- Front half of the hollow base of a small push-along robot toy, for ages three and up. It carries the front wheels and half of the waist bearing.
- Datum: floor under the waist axis; x across, y rearward, z up. All in mm.
- Rear half: meets it at y 0 above z 32.7; below that the seam runs down and forward, 34° from upright, to z 5.5, and from there it is upright at y −18.3. It offers four seats, 4.2 across and 2 deep, with holes for 2 × 8 tapping screws, at x ±12.2, z 35 and x ±5.9, z 16.
- Waist post: 9 across from z 45 down; flange 11.6 across, z 38.5 to 36.7; O-ring 6 × 1.5 at z 35.7, to turn with 20 to 60 mN m.
- Front axle: 2 mm wire, knurled to 2.1 at its ends, at y −19.2, z 11.5. Wheels 23 across, inner faces at x ±10.5; hub faces at x ±12.5, in openings 10.2 across.
- Loads: 70 N up on the post, 2.0 N m across it, 35 N on each wheel, and 70 N outward on either wheel, which the other wheel's hub passes to its boss.
- 50,000 a year.

The part has to hold a turning post and a free-running axle in one thin shell, so I mould it in ABS with 1.5 mm walls, drawn forward from the seam.

- **Post:** the deck and a 2.2 mm rib below it form two half bores of 9.2 mm. The flange bears under the rib: 70 N on 39 mm² over both halves is 1.8 MPa. A second rib has an 8.4 mm bore, which squeezes the 1.5 mm ring cord to 1.2 mm.
- **Axle:** 5.6 mm bosses reach to x ±12.2, inside the wheels. The 2.2 mm bearing passes the knurl, and over 24 mm its play allows only half a degree of rock. The bosses point across the draw, so two side cores form them.
- **Closing:** four screw bosses end in 2 mm spigots that locate the rear half. A 1 mm rib between the lower two ties the walls that carry the axle.

Shallow flutes mark the sloping nose.

The model, in build123d:

```python
"""Base front."""

import collections
import functools
import math
from build123d import *

WALL = 1.5
RIB = 1.2
DRAFT = 1.0
RELIEF = 0.4  # depth of grooves and panels
FAR = 60  # through all
PILOT_D = 1.6
PILOT_L = 7.3
BOSS_D = 4.2
WELL_BOSS_D = 6.8
SPIGOT_L = 2
SPIGOT_PLAY = 0.15
LEAD = 0.3  # lead-in chamfers
JOINT_PLAY, END_PLAY = 0.2, 0.15  # on the diameter; at each end
Peg = collections.namedtuple("Peg", "d grip flange_d flange_t squeeze")  # grip: from the seat to the face that holds the flange
POST = Peg(9, 6.2, 11.6, 1.8, 0.3)  # waist: about 40 mN m
PEG_ROOT_R = 0.5
PEG_RIB = 1.6
RING_D, RING_CORD = 6, 1.5  # O-ring 6 x 1.5, EPDM 70 Shore A
RING_ENTRY = 15
AXLE_HOLE_D = 2.2
WHEEL_PLAY = 0.3
HUB_SINK = 2
FRONT_Y = -19.2
FRONT_R = 11.5
FRONT_X = 10.5
SLOPE, SLAB_R, SLAB_TOP_Z, SLAB_LOW_Z = 34, 5.3, 36.2, 9
NOSE_HALF, CHEEK_T, NOSE_ROLL_Z, NOSE_Z, BASE_EDGE_R = 10, 1.5, 12.4, 7.2, 0.6
WING_HALF, WING_Y, WING_Z = 16.4, -10.1, 23.6
KNEE_Z = 32.7  # the seam is upright above this and follows the slope below
TURRET = (19.2, 16.8, 7.4, 32.5, 42.3)  # width, depth, corner radius, bottom, top
COLLAR = (16.6, 14.2, 6.4, 41, 45)
TURRET_TAPER, TURRET_EDGE_R = 4, 0.8
DECK_Z = COLLAR[4]
STUD_D, STUD_H, STUD_EDGE_R = 6, 1.3, 0.5  # boss on the right wing
FRONT_BOSS_D = 5.6
FLUTES = [(5, 3.6, 8.2, 12.8), (3, 4.7, 26.3, 30.8)]  # count, pitch, from and to down the slope
FLUTE_R = 0.75
TEETH, TOOTH_PITCH, TOOTH_R, TOOTH_Z, TOOTH_Y = 5, 3.1, 1, 7.5, (-20.3, -15.4)
WING_SCREWS, NOSE_SCREWS = (12.2, 35), (5.9, 16)  # x, z: one pair at the waist, one that ties the two axles
SCREW_PAD_L, NOSE_RIB = 4, 1
DECK_T, THRUST_RIB, THRUST_RIB_HALF, RING_RIB_HALF = 1.8, 2.2, 8.6, 6.5  # the walls round the waist post


def tan(degrees):
    return math.tan(math.radians(degrees))


def sin(degrees):
    return math.sin(math.radians(degrees))


def cos(degrees):
    return math.cos(math.radians(degrees))


def both_sides(points):
    """A symmetric outline from its right half."""
    return points + [(-x, *rest) for x, *rest in reversed(points) if x]


def rod(start, end, radius):
    """A round-ended rod between two points."""
    way = Vector(end) - Vector(start)
    place = Plane(origin=start, z_dir=way)
    with BuildPart() as solid:
        with BuildSketch(Plane(start, place.z_dir, place.y_dir)):
            with Locations((way.length / 2, 0)):
                SlotCenterToCenter(way.length, 2 * radius)
            split(bisect_by=Plane.XZ)
        revolve(axis=Axis(start, way))
    return solid.part


def turned(profile, axis=Axis.Z, plane=Plane.XZ, rounds=()):
    """A solid of revolution; rounds are (corner, radius)."""
    with BuildPart() as solid:
        with BuildSketch(plane) as section:
            Polygon(*profile, align=None)
            for corner, radius in rounds:
                fillet(section.vertices().sort_by_distance(profile[corner])[0], radius)
        revolve(axis=axis)
    return solid.part


def drafted(outline, plane, length, taper=DRAFT):
    """An outline drawn out from a plane. Its walls lean in by taper, or out if that is negative."""
    way = plane.z_dir * math.copysign(1, length)
    with BuildPart() as solids:
        for face in outline.faces():
            with BuildPart() as solid:
                extrude(plane * face, amount=abs(length), dir=way)
                draft(solid.faces() - solid.faces().filter_by(plane), Plane(plane.origin, z_dir=way), taper)
    return solids.part


def polygon(points, corner_r=0):
    with BuildSketch() as outline:
        Polygon(*points, align=None)
        if corner_r:
            fillet(outline.vertices(), corner_r)
    return outline.sketch


def oblong(a0, a1, b0, b1):
    return [(a0, b0), (a1, b0), (a1, b1), (a0, b1)]


def posts(spots, diameter, length, plane=Plane.XZ, taper=DRAFT / 2):
    """Drafted round posts, or the tools for such holes, standing on the plane."""
    with BuildSketch() as circles:
        with Locations(*spots):
            Circle(diameter / 2)
    return drafted(circles.sketch, plane, length, taper)


def holes(spots, diameter, depth, plane, taper=DRAFT / 2):
    """Blind holes with a chamfered mouth."""
    r = diameter / 2
    return [plane * Pos(*spot) * turned([(0, -LEAD), (r + LEAD, -LEAD), (r + LEAD, 0), (r, LEAD), (r - depth * tan(taper), depth), (0, depth)]) for spot in spots]


def pair(x, z):
    return [(-x, z), (x, z)]


def ring_rib(size):
    """From a peg's seat to the two faces of the rib that squeezes its ring."""
    near = size.grip + END_PLAY + size.flange_t + LEAD
    return near, near + PEG_RIB


def peg_bores(size):
    """The tools for a peg's bores under its seat at z = 0, and for its ring's, which is eased at the seam so that the shells don't nip the ring."""
    r, ring, (near, far) = (size.d + JOINT_PLAY) / 2, RING_D / 2 + RING_CORD - size.squeeze, ring_rib(size)
    journal = turned([(0, RELIEF), (r + PEG_ROOT_R, RELIEF), (r + PEG_ROOT_R, 0), (r, -PEG_ROOT_R), (r, -size.grip - LEAD), (0, -size.grip - LEAD)])
    x, y = (ring - 0.01) * cos(RING_ENTRY), (ring - 0.01) * sin(RING_ENTRY)
    with BuildPart() as bore:
        with BuildSketch(Plane.XY.offset(LEAD - near)):
            Circle(ring)
            Polygon(*both_sides([(x, -y), (ring + LEAD, 0), (x, y)]), align=None)
        extrude(amount=near - far - 2 * LEAD)
    return [Rot(0, 0, 90) * journal, bore.part]


def spigots(spots, plane):
    """The ends of the screw bosses, which stand out of the seam along the plane's normal."""
    r, lean = (BOSS_D - SPIGOT_PLAY) / 2, SPIGOT_L * tan(DRAFT)
    return [plane * Pos(x, -z) * turned([(0, -SPIGOT_L), (r + lean, -SPIGOT_L), (r - lean, SPIGOT_L - LEAD), (r - LEAD, SPIGOT_L), (0, SPIGOT_L)]) for x, z in spots]


def pilots(spots, plane):
    """The tools for the screws' holes in those bosses."""
    return holes(spots, PILOT_D, PILOT_L, Plane.XZ.offset(-plane.origin.Y - SPIGOT_L))


FRONT, BACK = -1, 1
SEAM_OUT = Plane((0, 0, 0), (1, 0, 0), (0, 1, 0))  # the seam of a shell that faces -y, seen from inside
SLAB_L = (SLAB_TOP_Z - SLAB_LOW_Z) / cos(SLOPE)
SLAB_LOW_Y = -SLAB_L * sin(SLOPE)
SLAB_FACE = Plane((0, -SLAB_R * cos(SLOPE), SLAB_TOP_Z + SLAB_R * sin(SLOPE)), (1, 0, 0), (0, -cos(SLOPE), sin(SLOPE)))
BASE_SCREWS = [(WING_SCREWS, WING_HALF), (NOSE_SCREWS, NOSE_HALF)]  # each pair, with the half width of the base there


def seam_y(z):
    return min(0, max(SLAB_LOW_Y, (z - KNEE_Z) * tan(SLOPE)))


def beyond_seam(side, reach=FAR):
    """All that lies on one side of the base's seam."""
    seam = [(seam_y(z), z) for z in (reach, KNEE_Z, KNEE_Z + SLAB_LOW_Y / tan(SLOPE), -reach)]
    with BuildPart() as solid:
        with BuildSketch(Plane.YZ):
            Polygon(*seam, (side * reach, -reach), (side * reach, reach), align=None)
        extrude(amount=reach, both=True)
    return solid.part


def slab_outline(inset):
    """The slab from the side, as the cheeks show it."""
    with BuildSketch() as outline:
        with Locations((SLAB_LOW_Y / 2, (SLAB_TOP_Z + SLAB_LOW_Z) / 2)):
            SlotCenterToCenter(SLAB_L, 2 * (SLAB_R - inset), rotation=90 - SLOPE)
    return outline.sketch


def slab_top(inset):
    """The round top of the slab from back to front, and where its front and back faces cross a height."""
    r, top, out = SLAB_R - inset, Vector(0, SLAB_TOP_Z), Vector(-cos(SLOPE), sin(SLOPE))
    return (top - out * r, top + Vector(0, r), top + out * r), lambda side, z: Vector((z - SLAB_TOP_Z) * tan(SLOPE) + side * r / cos(SLOPE), z)


def wing_outline(inset, side):
    """The wide upper block: the slab's top, cut off upright in front and nearly level below."""
    crown, face = slab_top(inset)
    y, z, rise = WING_Y + inset, WING_Z + inset, side * 4 * tan(DRAFT)
    crease_z = SLAB_TOP_Z + (y + (SLAB_R - inset) / cos(SLOPE)) / tan(SLOPE)
    with BuildSketch() as outline:
        with BuildLine():
            ThreePointArc(*crown)
            Polyline(crown[2], face(FRONT, crease_z), (y, z - rise), face(BACK, z + rise), crown[0])
        make_face()
        if not inset:
            fillet(outline.vertices().filter_by(lambda v: v.Y < crease_z + 1), BASE_EDGE_R + 0.2)
    return outline.sketch


def nose_outline(inset, side):
    """The slab between its cheeks: the slope rolls under into a flat belly."""
    crown, face = slab_top(inset)
    z, start = NOSE_Z + inset, face(FRONT, NOSE_ROLL_Z - inset * sin(SLOPE))
    roll = (start.Y - z) / (1 + sin(SLOPE))
    belly = Vector(start.X + roll * cos(SLOPE), z)
    with BuildSketch() as outline:
        with BuildLine():
            ThreePointArc(*crown)
            Line(crown[2], start)
            TangentArc(start, belly, tangent=start - crown[2])
            Polyline(belly, face(BACK, z + side * 7 * tan(DRAFT)), crown[0])
        make_face()
    return outline.sketch


def slab(outline, half, side, edge_r=0):
    """An outline drawn out to both sides, with flanks that lean in from the seam."""
    away = SLAB_FACE.z_dir * -side
    with BuildPart() as solid:
        extrude(Plane.YZ * outline, amount=half + 1, both=True)
        for s in (-1, 1):
            split(bisect_by=Plane((s * half, 0, KNEE_Z), z_dir=Vector(s, 0, 0) + away * tan(DRAFT)), keep=Keep.BOTTOM)
        if edge_r:
            flanks = solid.faces().sort_by(Axis.X)
            fillet(flanks[0].edges() + flanks[-1].edges(), edge_r)
    return solid.part


def turret(width, depth, corner, bottom, top, side, edge_r=0):
    """One step of the waist turret; its top and bottom lean in from the seam."""
    with BuildSketch() as outline:
        RectangleRounded(width, depth, corner)
    with BuildPart() as solid:
        add(drafted(outline.sketch, Plane.XY.offset(bottom - 1), top - bottom + 2, TURRET_TAPER))
        for z, way in ((top, 1), (bottom, -1)):
            split(bisect_by=Plane((0, 0, z), z_dir=(0, side * tan(DRAFT), way)), keep=Keep.BOTTOM)
        if edge_r:
            fillet(solid.faces().sort_by(Axis.Z)[-1].edges(), edge_r)
    return solid.part


def base_skin(side):
    with BuildPart() as skin:
        add(slab(slab_outline(0), NOSE_HALF, side, BASE_EDGE_R))
        with BuildPart(mode=Mode.SUBTRACT):  # the arch between the cheeks
            add(slab(slab_outline(-1), NOSE_HALF - CHEEK_T, -side))
            extrude(Plane.YZ * nose_outline(0, side), amount=NOSE_HALF, both=True, mode=Mode.SUBTRACT)
            split(bisect_by=Plane.XY.offset(FRONT_R + 1), keep=Keep.BOTTOM)
        add(slab(wing_outline(0, side), WING_HALF, side, BASE_EDGE_R))
        add(turret(*TURRET, side, TURRET_EDGE_R))
        add(turret(*COLLAR, side, TURRET_EDGE_R))
        for x, _ in spread(TEETH, TOOTH_PITCH):
            add(rod((x, TOOTH_Y[0], TOOTH_Z), (x, TOOTH_Y[1], TOOTH_Z), TOOTH_R))
        stud = [(0, -1), (STUD_D / 2, -1), (STUD_D / 2, 0), (STUD_D / 2 - STUD_EDGE_R, STUD_H), (0, STUD_H - 0.1)]
        add(Pos(-WING_HALF, 0, SLAB_TOP_Z) * Rot(0, -90, 0) * turned(stud, rounds=[(3, STUD_EDGE_R)]))
    return skin.part


def spread(count, pitch):
    return [((k - (count - 1) / 2) * pitch, 0) for k in range(count)]


def base_room(side):
    """The inside of the base, less the rib that holds the post's flange and the rib round its ring."""
    rib_z, (near, far) = DECK_Z - POST.grip, ring_rib(POST)
    with BuildPart() as room:
        add(slab(nose_outline(WALL, side), NOSE_HALF - WALL, side))
        add(slab(wing_outline(WALL, side), WING_HALF - WALL, side))
        add(turret(TURRET[0] - 2 * WALL, TURRET[1] - 2 * WALL, TURRET[2] - WALL, TURRET[3] + RIB, rib_z + 1, side))
        for half, low, high in ((THRUST_RIB_HALF, rib_z, rib_z + THRUST_RIB), (RING_RIB_HALF, DECK_Z - far, DECK_Z - near)):
            add(drafted(polygon(oblong(-half, half, low, high)), Plane.XZ.offset(side), -side * TURRET[1], -DRAFT / 2), mode=Mode.SUBTRACT)
        add(turret(COLLAR[0] - 2 * WALL, COLLAR[1] - 2 * WALL, COLLAR[2] - WALL, rib_z + THRUST_RIB, DECK_Z - DECK_T, side))
    return room.part


def screw_pads(spot, half, side):
    """A pair of screw bosses, from the seam to the wall and joined fully to the side walls."""
    x, z = spot
    with BuildSketch() as outline:
        with Locations(*pair(x + SCREW_PAD_L / 2, z)):
            SlotCenterToCenter(SCREW_PAD_L, BOSS_D if side == FRONT else WELL_BOSS_D)
        if side == FRONT and spot == NOSE_SCREWS:  # a rib between them ties the front axle's two walls
            with Locations((0, z)):
                Rectangle(2 * x, NOSE_RIB)
    with BuildPart() as pads:
        add(drafted(outline.sketch, Plane.XZ.offset(side * 2 * WALL - seam_y(z)), -side * 3 * SLAB_R, -DRAFT / 2))
        add(slab(slab_outline(WALL / 2), half - WALL / 2, side), mode=Mode.INTERSECT)
        add(beyond_seam(-side), mode=Mode.SUBTRACT)
    return pads.part


def axle_bosses(y, z, diameter, wall_x, wheel_x):
    """Two bearing bosses that reach from the walls to the wheels' hubs."""
    length = 1 + wheel_x + HUB_SINK - WHEEL_PLAY - wall_x
    return [posts([(0, 0)], diameter, length, Plane((s * (wall_x - 1), y, z), z_dir=(s, 0, 0))) for s in (-1, 1)]


def axle_hole(y, z, wheel_x):
    """The tool for both bearings of an axle, with a lead-in at each mouth."""
    r, end = AXLE_HOLE_D / 2, wheel_x + HUB_SINK - WHEEL_PLAY
    half = [(r, end - LEAD), (r + 2 * LEAD, end + LEAD), (0, end + LEAD)]
    return Pos(0, y, z) * Rot(0, 90, 0) * turned(half + [(a, -b) for a, b in reversed(half)])


@functools.cache
def make_base_front():
    with BuildPart() as part:
        add(base_skin(FRONT))
        for count, pitch, start, end in FLUTES:
            for x, _ in spread(count, pitch):
                add(SLAB_FACE * rod((x, -start, FLUTE_R - RELIEF), (x, -end, FLUTE_R - RELIEF), FLUTE_R), mode=Mode.SUBTRACT)
        add(axle_bosses(FRONT_Y, FRONT_R, FRONT_BOSS_D, NOSE_HALF, FRONT_X))
        add(beyond_seam(BACK), mode=Mode.SUBTRACT)
        add(base_room(FRONT), mode=Mode.SUBTRACT)
        for spot, half in BASE_SCREWS:
            seam = SEAM_OUT.offset(seam_y(spot[1]))
            add(screw_pads(spot, half, FRONT))
            add(spigots(pair(*spot), seam))
            add(pilots(pair(*spot), seam), mode=Mode.SUBTRACT)
        add([Pos(0, 0, DECK_Z) * bore for bore in peg_bores(POST)], mode=Mode.SUBTRACT)
        add(axle_hole(FRONT_Y, FRONT_R, FRONT_X), mode=Mode.SUBTRACT)
    return part.part


result = make_base_front()
```
